A prosthetic ankle needs a male adapter that lets the fitter tilt the shin at least 5° every way and then locks under four M8 set screws. Taking its flat underside as datum, the stock receiver seats on a sphere of 25 mm radius centred 10.5 mm below, with a rim 34 mm across that starts 8 mm up, and its screws press at 18 mm on an inverted square pyramid with 14° flanks, 17.5 mm wide at its top, 22.6 mm up; underneath, a titanium upright offers a central M8 bolt of class 12.9, whose 13 mm head comes from above, and two 4 mm dowels that stand up 5 mm at 5 mm ahead, 9 mm outward and 5 mm behind, 9 mm inward. It carries 135 N m at each push-off, in sweat, and the yearly need is 40.

Sphere, flanks and height are given by the receiver; the base and the strength of the neck are mine to settle.

The neck decides the material. Where the pyramid meets the dome, 12 mm up, it is only 12.2 mm square around an 8.3 mm bolt hole, so about 95 mm² is left. The bolt's head bears on the pyramid's top and keeps this neck in compression: some 25 kN over 95 mm² is 260 MPa. The set screws also dig into the flanks. I use 420 stainless, hardened to 42 HRC and passivated.

The dome is turned, and the undercut flanks are then milled with a dovetail cutter. The pyramid's corners are trimmed to a 22 mm circle.

The base is 37 mm across. The receiver's rim touches the sphere 42.3° from the axis and the sphere ends at 47.7°, so the rim stays seated to about 5.5° of tilt. Dowel holes of 4.1 mm, 5.5 mm deep, slip over the pins.

CAD program (CadQuery, mm):

```python
"""Ankle pyramid."""

import math
import cadquery as cq

CLOCK_PINS = ((-5, -9), (5, 9))
CLOCK_PIN_D = 4
CLOCK_PIN_DEPTH = 5.5
DOME_R, DOME_CENTRE, DOME_TOP = 25, -10.5, 12
PYRAMID_TOP, PYRAMID_WIDTH, PYRAMID_SLOPE, PYRAMID_CORNER_D, PYRAMID_HOLE = 22.6, 17.5, 14, 22, 8.3
ANKLE_PYRAMID_D = 37


def drilled(d, depth, point=118):
    """A blind hole down from z = 0 that ends in a drill's point."""
    return (
        cq.Workplane("XZ")
        .polyline([(0, 0), (d / 2, 0), (d / 2, -depth), (0, -depth - d / 2 / math.tan(math.radians(point / 2)))])
        .close()
        .revolve(360, (0, 0, 0), (0, 1, 0))
    )


def pyramid_half_width(z):
    return PYRAMID_WIDTH / 2 - (PYRAMID_TOP - z) * math.tan(math.radians(PYRAMID_SLOPE))


def dome_and_pyramid(d):
    """The standard male adapter: a spherical seat, d across at the most, under an inverted pyramid."""
    male = (
        cq.Workplane("XY")
        .workplane(offset=DOME_TOP)
        .rect(2 * pyramid_half_width(DOME_TOP), 2 * pyramid_half_width(DOME_TOP))
        .workplane(offset=PYRAMID_TOP - DOME_TOP)
        .rect(PYRAMID_WIDTH, PYRAMID_WIDTH)
        .loft(ruled=True)
        .intersect(cq.Workplane("XY").circle(PYRAMID_CORNER_D / 2).extrude(PYRAMID_TOP))
    )
    dome = (
        cq.Workplane("XY")
        .circle(d / 2)
        .extrude(DOME_TOP)
        .intersect(cq.Workplane("XY", origin=(0, 0, DOME_CENTRE)).sphere(DOME_R))
    )
    return male.union(dome)


pyramid = (
    dome_and_pyramid(ANKLE_PYRAMID_D)
    .faces(">Z")
    .workplane(origin=(0, 0, 0))
    .hole(PYRAMID_HOLE)
)
for x, y in CLOCK_PINS:
    pin_hole = drilled(CLOCK_PIN_D + 0.1, CLOCK_PIN_DEPTH).rotate((0, 0, 0), (1, 0, 0), 180)
    pyramid = pyramid.cut(pin_hole.translate((x, y, 0)))

result = pyramid
```
